Each half of a press's cylindrical screen hangs on a bar above the screw and one below. You are designing the strip along the half's edge by which it is bolted up. There are two to a half and four halves to a press, which makes 480 a year.

Take the screw's axis and the upright plane through both bars as datums. The seat is 8 mm from that plane. The screen's 4 mm shell has an outside radius of 106.2 mm and stops 83° above and below the horizontal. Each half has 390 mm of length to itself. M12 studs stand 130 mm from the axis, 110 mm either side of the half's middle, and take flange nuts 26 mm across. Three ribs round the shell are welded to the strip as well. Pressure of 3 bar pulls each strip off its bar with 11.9 kN. The studs must centre the half.

The shell pulls at about radius 104 and the studs hold at 130, so the strip bends across its width. At the stud line the moment is 11,900 x 26 = 309 N m on 362 mm of net length. With 10 mm plate that gives 51 MPa. Half the thickness would give 205 MPa, the yield of 304.

It is a plain 304 rectangle, cut by laser. It is 388 mm long, 2 mm less than the half's space, and runs from the shell's edge at radius 105.4 out to 151, which seats the whole nut.

The two 13 mm holes locate the half on its studs. Welding would pull them out of place, so they are drilled in a jig after the half is welded.

CAD program (FreeCAD, mm):

```python
"""Cage flange. x runs along the screw from the half's middle, y is the height from the screw's axis, and z = 0 is the seat, 8 mm from the upright plane."""

import math
import FreeCAD as App
import Part
from FreeCAD import Vector

PLATE = 4
RIB = 10
WALL = 15
OUTLET_Y = -60
HOPPER_Y = 735
SCREEN_Y = OUTLET_Y + WALL
SCREEN_L = HOPPER_Y - SCREEN_Y
BORE_D = 203
LINER_T = 0.5
SHELL_ARC = 166
CAGE_R = 151
CAGE_L = SCREEN_L / 2 - 2
BOLT_R = 130
BOLT_D = 13
BOLT_PITCH = 220
BORE_R = BORE_D / 2
SHELL_R = BORE_R + LINER_T + 0.2

BOLT_Z = [-BOLT_PITCH / 2, BOLT_PITCH / 2]

edge = (SHELL_R + PLATE) * math.sin(math.radians(SHELL_ARC / 2))

flange = Part.makeBox(CAGE_L, CAGE_R - edge, RIB, Vector(-CAGE_L / 2, edge, 0))
holes = [Part.makeCylinder(BOLT_D / 2, RIB + 2, Vector(z, BOLT_R, -1)) for z in BOLT_Z]

result = flange.cut(holes)
Part.show(result)
```
